A two-stroke aircraft engine drives a frameless generator on the front of its crank, and the whole power unit hangs from four rubber mounts ahead of that. We need the piece between, 30 a year. Measured forward from the engine's front face: the engine has a spigot 70 mm in diameter and 2 mm long, with four M4 threads on a 77 mm circle. The stator, 70 mm in diameter and 18 long, sits from 12 to 30 mm, and its coils, 66 mm across, stand out 5 mm at each end. A screw with a 17 mm washer holds the rotor and reaches to 41 mm. The mounts' faces are at 43 mm, with M8 threads on 46 × 86 mm. Three 4 mm phase leads go out forward. In a 15 g landing the 4.7 kg unit, its centre about 87 mm behind the mounts' faces, pulls with 690 N.

Stator and rotor have little air between them, so the stator must be centred on the crank. One bore of 70.04 mm takes both the engine's spigot and the stator, and is turned in one chucking with the face that meets the engine. A shoulder stops the stator, and oven-cured epoxy holds it in the bore.

The rest is a tube of 84 mm outside diameter with a flange of 130 × 5 mm for the mounts. Four 4.3 mm holes run the length of the 7 mm wall for long M4 bolts into the engine. The landing gives 690 × 87 = 60 N m, or 350 N at each mount. Its screw is 7 mm outside the tube, and on 30 mm of flange that makes about 20 MPa, easy for 6061-T6.

A 30 mm opening clears the rotor's screw and washer, and an 11 mm hole lets the phase leads out.

The part in build123d (millimetres):

```python
"""Generator housing. z runs aft from the mounts' faces to the engine's front face at z = 43; x is to starboard, y up."""

import math
from build123d import *

MOUNT_PITCH = (46, 86)
GENERATOR_BOLTS = 77
GENERATOR_HOUSING = [(15, 0), (65, 0), (65, 5), (42, 5), (42, 43), (35.5, 43), (35.02, 42.5), (35.02, 13), (33.5, 13), (33.5, 5), (15, 5)]


def sin(degrees):
    return math.sin(math.radians(degrees))


def cos(degrees):
    return math.cos(math.radians(degrees))


def rod(d, start, end):
    way = Vector(end) - Vector(start)
    return Solid.make_cylinder(d / 2, way.length, Plane(start, z_dir=way))


def peg(d, z0, z1, place=Location()):
    return place * rod(d, (0, 0, z0), (0, 0, z1))


def ring_of(count, circle, start=45):
    return [(circle / 2 * cos(start + 360 * k / count), circle / 2 * sin(start + 360 * k / count)) for k in range(count)]


def outline(corners):
    """A face from its corners (u, v) or (u, v, radius)."""
    points, marks = [Vector(c[0], c[1]) for c in corners], []
    for k, (here, corner) in enumerate(zip(points, corners)):
        back, on = (points[k - 1] - here).normalized(), (points[(k + 1) % len(points)] - here).normalized()
        radius, half = (*corner, 0)[2], math.acos(back.dot(on)) / 2
        leg = radius / math.tan(half)
        marks.append((here + back * leg, here + (back + on).normalized() * (radius / math.sin(half) - radius), here + on * leg) if radius else (here,))
    edges = []
    for mark, following in zip(marks, marks[1:] + marks[:1]):
        edges += [Edge.make_three_point_arc(*mark)] if len(mark) == 3 else []
        edges.append(Edge.make_line(mark[-1], following[0]))
    face = Face(Wire(edges))
    return face if face.normal_at().Z > 0 else -face


def turned(profile):
    with BuildPart() as part:
        with BuildSketch(Plane.XZ):
            add(outline(profile))
        revolve(axis=Axis.Z)
    return part.part


MOUNTS = [(i * MOUNT_PITCH[0] / 2, j * MOUNT_PITCH[1] / 2) for i in (1, -1) for j in (1, -1)]
GENERATOR_LEAD = (0, -25, 11)  # the three phase cores are potted in it with silicone: x, y, diameter

with BuildPart() as housing:
    add(turned(GENERATOR_HOUSING))
    add([peg(8.5, 0, 5, Pos(*at)) for at in MOUNTS], mode=Mode.SUBTRACT)
    add([peg(4.3, 0, 43, Pos(*at)) for at in ring_of(4, GENERATOR_BOLTS, 0)], mode=Mode.SUBTRACT)
    add(peg(GENERATOR_LEAD[2], 0, 5, Pos(*GENERATOR_LEAD[:2])), mode=Mode.SUBTRACT)

result = housing.part
```
